Artificial fingers of three lengths share one fingertip shape, and each needs a soft gripping face: 1,200 a year. Measure z back from the tip and y forward from the joint's pivot line. The finger is 14.4 mm wide at most; its front skin lies at y = 6.8 at z = 28, 12 at z = 16 and 15.2 at z = 4.5, then rounds off to the tip. Behind the grip face are two stiff plastic halves that close from the sides on the middle plane, with solid material available back to y = 4 between z = 7.5 and 18; nearer the tip a screw crosses them at z = 5.6, y = 9.2. On the shortest finger their front is cut back to y = 6.5 or less between z = 18 and 27, so that the finger can fold. The face lifts 14 N and gets dragged across tables, through sweat and dishwater, and it must not peel off.

EPDM grips well and stands up to water and sweat. I compression-mould it in a simple two-part mould that opens on the pad's middle plane. One shape serves all three finger lengths, so one mould covers the year.

The pad covers the last 17.5 mm and continues the finger's skin, so its edge stands proud on none of the three sizes. It is about 4 mm thick where the fingertip presses, 9 mm from the tip, and runs out to nothing over its last 3 mm toward the root. The shortest finger sets its length, as the halves there are cut back from z = 18. A pad of 21.4 mm would hang free over its last 3.4 mm, 1.7 to 4 mm in front of the plastic, where the edge can catch and start to peel. Ending 0.5 mm before the cut, the pad has plastic behind it right to its edge. The seat in the halves follows the pad's outline, and on the longer sizes their plastic carries the skin on toward the root.

Glue alone would start to peel at an edge when the pad is dragged. A dovetail key on the back therefore reaches about 3 mm into the finger and is wider inside than at its mouth. The plastic halves close over it from both sides, and bonding over the whole seat only has to keep the edges down. The key is 6 mm wide, less than half the finger's width, so it is hidden, and it draws from the mould in the same direction as the skin.

The model, in FreeCAD:

```python
"""Finger pad. The origin is the brief's, but z runs toward the tip and y toward the finger's back,
so the brief's distances are negative here."""

import math
import FreeCAD as App
import Part
from FreeCAD import Vector

FINGERS = {  # knuckle, fan, first segment, outer segment
    "index": ((29.5, 4, 93), 0, 43, 46),
    "middle": ((6, 6, 93), 1.5, 43, 54),
    "ring": ((-16, 5, 90), 5, 43, 46),
    "little": ((-38.5, 2, 83), 9, 36, 38),
}
HEEL = -5
FINGERTIP = [(-28, 7.2, -6.8, 6.6), (-23, 7.1, -9, 6), (-16, 6.8, -12, 1.8), (-9, 6.7, -14.6, -2.6),
             (-4.5, 6, -15.2, -5.6), (-1.5, 4.1, -14.2, -8), (0, 1.2, -12.2, -10.2)]  # z from the tip, half width, y0, y1
FINGER_PAD = [(-8.4, -14.5, 1), (-12.3, -4.5, 3), (-10.5, 1), (-20, 1), (-20, -26)]  # meets the skin at z = -17.5, before the shortest finger's cut
FINGER_PAD_KEY, PAD_KEY_WIDTH = [(-9.8, -15.2), (-4.8, -15.6, 0.6), (-7.9, -7.8, 0.6), (-11.3, -11.5)], 6  # a dovetail
FINGER_FULL = 2.3
OUTER_LENGTHS = [outer for _, _, _, outer in FINGERS.values()]


def outline(corners):
    """A polygon with filleted corners, in the YZ plane."""
    points, turns = [Vector(0, c[0], c[1]) for c in corners], []
    for k, (p, corner) in enumerate(zip(points, corners)):
        if len(corner) < 3:
            turns.append((p, None, p))
            continue
        r = corner[2]
        u = (points[k - 1] - p).normalize()
        v = (points[(k + 1) % len(points)] - p).normalize()
        half = math.acos(u.dot(v)) / 2
        run = r / math.tan(half)
        middle = p + (u + v).normalize() * (r / math.sin(half) - r)
        turns.append((p + u * run, middle, p + v * run))
    edges = []
    for (a, middle, b), following in zip(turns, turns[1:] + turns[:1]):
        if middle is not None:
            edges.append(Part.Arc(a, middle, b).toShape())
        edges.append(Part.LineSegment(b, following[0]).toShape())
    return Part.Face(Part.Wire(edges))


def across(face, width=60):
    return face.translated(Vector(-width / 2, 0, 0)).extrude(Vector(width, 0, 0))


def eased(rows, z):
    """The row at z, on curves through the rows that never overshoot them."""
    k = min(sum(1 for r in rows if r[0] <= z), len(rows) - 1) - 1
    h = rows[k + 1][0] - rows[k][0]
    t, values = (z - rows[k][0]) / h, []
    for i in range(1, len(rows[0])):
        before, rate, after = ((rows[j + 1][i] - rows[j][i]) / (rows[j + 1][0] - rows[j][0])
                               for j in (max(k - 1, 0), k, min(k + 1, len(rows) - 2)))
        p, q = (2 * rate * other / (rate + other) if rate * other > 0 else 0 for other in (before, after))
        values.append(rows[k][i] + h * t * (p * (1 - t) ** 2 + rate * t * (3 - 2 * t) + q * t * (t - 1)))
    return values


def oval(front, back, count):
    """Points round a unit section: a fullness of 2 is an ellipse, 6 nearly square."""
    for k in range(count):
        angle = math.radians(360 * (k + 0.5) / count)
        c, s = math.cos(angle), math.sin(angle)
        n = back if s > 0 else front
        r = (abs(c) ** n + abs(s) ** n) ** (-1 / n)
        yield r * c, r * s


def section(count, z, half, y0, y1, front, back):
    mid, depth = (y0 + y1) / 2, (y1 - y0) / 2
    points = [Vector(u * half, mid + v * depth, z) for u, v in oval(front, back, count)]
    curve = Part.BSplineCurve()
    curve.interpolate(Points=points, PeriodicFlag=True, Parameters=[float(k) for k in range(count + 1)])
    return Part.Wire([curve.toShape()])


def digit(rows, fullness, steps=22, count=16):
    """A finger or thumb end from rows (z, half width, y0, y1)."""
    z0, z1 = rows[0][0], rows[-1][0]
    fine = [z0 + (z1 - z0) * k / 600 for k in range(601)]
    sizes = [eased(rows, z) for z in fine]
    run = [0]
    for a, b in zip(sizes, sizes[1:]):
        run.append(run[-1] + math.hypot(fine[1] - z0, 2 * max(abs(p - q) for p, q in zip(a, b))))
    levels = [max(z for z, r in zip(fine, run) if r <= run[-1] * k / steps) for k in range(steps)] + [z1]
    rings = [section(count, z, *eased(rows, z), fullness, 2.5) for z in levels]
    return Part.makeLoft(rings, True, False, False, 8)


def outer_skin(length):
    tip = [(length + z, *sizes) for z, *sizes in FINGERTIP]
    return digit([(HEEL, 5.6, -3, 8.3), (3, 6.9, -4.5, 8.5), *tip], FINGER_FULL)


skin = outer_skin(OUTER_LENGTHS[0]).translated(Vector(0, 0, -OUTER_LENGTHS[0]))
region = across(outline(FINGER_PAD))
key = across(outline(FINGER_PAD_KEY), PAD_KEY_WIDTH)

result = skin.common(region).fuse(key)
Part.show(result)
```
